The soft outlet of a pool cleaner's valve, 60 Shore A, is pushed over a rigid 25 mm pipe, and a bead inside it drops into a groove of the pipe. Something must keep that bead from climbing out under 0.3 bar of suction and millions of pulses.

There is a seat for it round the outlet, 28.8 mm in diameter and 5 mm long, centred over the bead. A shoulder of about 31 mm closes one end of the seat and a soft lip of 29.6 mm the other. The part arrives along the pipe, over the lip, and an owner may have to fit it by hand. The joined valve and pipe then pass through a bore of 32.4 mm. 30,000 a year.

The bead can only leave its groove if the soft outlet round it swells, so a closed stiff ring is the surest stop. A split clip would leave a gap where the outlet could lift. PP is stiff next to the outlet and indifferent to chlorine.

The ring fills the seat at 5 mm long, with a bore of 28.8 mm. It doesn't have to stretch on its way in, because the soft lip gives by 0.4 mm on the radius. The bore flares to 29.0 mm at both ends as a lead-in, so the ring goes on either way up and can't be fitted wrongly.

Outside it is 32.1 mm, which uses nearly all of the 32.4 mm bore and leaves about 1.6 mm of wall. The mould parts at the middle of the length, and both halves draw from there.

The model, in CadQuery:

```python
"""Retaining ring. It slides on last, either way up, over the soft outlet's lip, and keeps the bead in the pipe's groove."""

import cadquery as cq

CUFF_R = 16
RETAINER_L = 5
RETAINER_R = 14.4


def both_sides(points):
    return points + [(x, -y) for x, y in points[::-1] if y]


half = RETAINER_L / 2
ring = (
    cq.Workplane("XZ", origin=(0, 0, half))
    .polyline(both_sides([(RETAINER_R, 0), (RETAINER_R + 0.03, half - 0.5), (RETAINER_R + 0.1, half), (CUFF_R, half),
                          (CUFF_R + 0.05, 0)]))
    .close()
    .revolve(360, (0, 0), (0, 1))
)

result = ring
```
